Inside a robot's wrist a belt pulley drives a bevel gear through this shaft: 3.8 N m at peak, about 3400 rpm, reversing.

Positions along the shaft, from the point where the bevel gears' axes cross:
- 15.5 to 36: bevel gear, bore 14.02, slotted for a 5 × 5 key; a 1 mm shim lies behind it.
- 37 to 44 and 66 to 73: ball bearings 15 × 28 × 7, with a spacer sleeve between their inner rings.
- 77 to 84: lip seal for a 17 mm shaft; grease on the gear's side, a dry belt on the other.
- 86 to 100: pulley, bore 14.02, same key.

Gear and pulley must come off for service, and the gear must not move along the shaft, or its mesh is lost. 400 a year.

I want one shoulder to fix everything. The seal's 17 mm track does that. Its inner end, at 73, stops the bearings, spacer, shim and bevel gear, which an M5 screw in the shaft's end clamps as one stack. Its outer end, at 86, stops the pulley, held the same way.

For the screws to clamp the parts and not the shaft, the shaft ends 0.5 short of the gear's face and 1.5 short of the pulley's. It runs from 16 to 98.5.

The bearing seat is 15.01, slightly tight, and the ends are 13.98, so gear and pulley slide on. Torsion there is only about 7 MPa, so C45 is strong enough. But the seal's lip rubs at 3 m/s and would wear a groove in it if it were left soft, so the 17 mm track is induction hardened to at least 45 HRC. The shaft is turned, with the seats and the seal track ground after hardening. Both key pockets take 10 mm keys and face the same way, so they are milled in one clamping.

The seal goes on over the pulley's end, where the track has only a 0.5 mm chamfer, down to 16 mm. That edge can cut or fold the lip, which wants a gentle cone down to about 15 mm. Such a cone would take away the pulley's shoulder, so the seal is fitted over a thin tapered sleeve, a tool that slips over the pulley's end before the key goes in. It widens from 15 to 17.6 mm and reaches 2 over the track, with a wall of 0.25 there, so the lip never meets the edge. It comes off again before the pulley goes on, and each change of the seal needs it too.

The part in CadQuery (millimetres):

```python
"""Cross shaft. z runs along it from its gear end, which lies 16 from the point where the gears' axes cross; y in the comments counts from that point."""

import math
import cadquery as cq

PITCH = {5: 0.8}
KEYS = {14: (5, 2, 2.3)}  # DIN 6885, by shaft: width, proud of the shaft, depth in the hub
DRILL_POINT = 140
RING_PRESS = 0.01  # of one ring of each ball bearing, which has C3 clearance

PULLEY_FACE = (86, 100)  # y of the driven pulleys' two ends
PULLEY_SHAFT_END = 98.5
SHAFT_BEARING = (15, 28, 7)  # 6902
SHAFT_SEAL = (17, 30, 7)  # keeps the mitre gears' grease from the belt
SHAFT_SEAT = SHAFT_BEARING[0] + RING_PRESS
SHAFT_BEARINGS = (37, 66)  # y of their inner ends
WRIST_SHAFT = 14
MITRE = (2, 20, 36, 20.5)  # module, teeth, from the hub's back to the apex, length of the bore
CLIP_SEAT = SHAFT_BEARINGS[1] + SHAFT_BEARING[2]
SHAFT_ENDS = (MITRE[2] - MITRE[3] + 0.5, PULLEY_SHAFT_END)
SHAFT_RADIUS = WRIST_SHAFT / 2 - 0.01
CHAMFER = 0.5
# The seal's track is induction hardened to at least 45 HRC, then ground. The seal goes on over a tapered sleeve, since the track's outer edge is the pulley's shoulder and has no room for a cone
CROSS_SHAFT = [(r, y - SHAFT_ENDS[0]) for r, y in (
    (0, SHAFT_ENDS[0]),
    (SHAFT_RADIUS - CHAMFER, SHAFT_ENDS[0]),
    (SHAFT_RADIUS, SHAFT_ENDS[0] + CHAMFER),
    (SHAFT_RADIUS, SHAFT_BEARINGS[0] + 0.5),
    (SHAFT_SEAT / 2, SHAFT_BEARINGS[0] + 1),
    (SHAFT_SEAT / 2, CLIP_SEAT),
    (SHAFT_SEAL[0] / 2, CLIP_SEAT),
    (SHAFT_SEAL[0] / 2, PULLEY_FACE[0] - CHAMFER),
    (SHAFT_SEAL[0] / 2 - CHAMFER, PULLEY_FACE[0]),
    (SHAFT_RADIUS, PULLEY_FACE[0]),
    (SHAFT_RADIUS, SHAFT_ENDS[1] - CHAMFER),
    (SHAFT_RADIUS - CHAMFER, SHAFT_ENDS[1]),
    (0, SHAFT_ENDS[1]),
)]
SHAFT_LENGTH = SHAFT_ENDS[1] - SHAFT_ENDS[0]
KEY_LENGTH = 10
SHAFT_KEYS = (6, SHAFT_LENGTH - KEY_LENGTH - 1.5)  # where the two keys begin


def turned(half):
    """Revolves a half section of (radius, height) points about z."""
    return cq.Workplane("XZ").polyline(half).close().revolve(360, (0, 0, 0), (0, 1, 0))


def tapped_hole(d, depth, above=1):
    """The cutter for a tapped hole in a face at z = 0; the cut begins so far above the face."""
    core = round(d - PITCH[d] + 0.001, 1)
    core_depth = depth + 2 * PITCH[d]
    point = core / 2 / math.tan(math.radians(DRILL_POINT / 2))
    return turned([
        (0, above),
        (d / 2, above),
        (d / 2, -depth),
        (core / 2, -depth),
        (core / 2, -core_depth),
        (0, -core_depth - point),
    ])


# Parallel keys with round ends lie in the shaft, toward +x
key_width, key_proud, _ = KEYS[WRIST_SHAFT]
key_slots = (
    cq.Workplane("YZ", origin=(WRIST_SHAFT / 2 + key_proud, 0, 0))
    .pushPoints([(0, start + KEY_LENGTH / 2) for start in SHAFT_KEYS])
    .slot2D(KEY_LENGTH, key_width, 90)
    .extrude(-key_width)
)

end_hole = tapped_hole(5, 12)

result = (
    turned(CROSS_SHAFT)
    .cut(end_hole.rotate((0, 0, 0), (1, 0, 0), 180))
    .cut(end_hole.translate((0, 0, SHAFT_LENGTH)))
    .cut(key_slots)
)
```
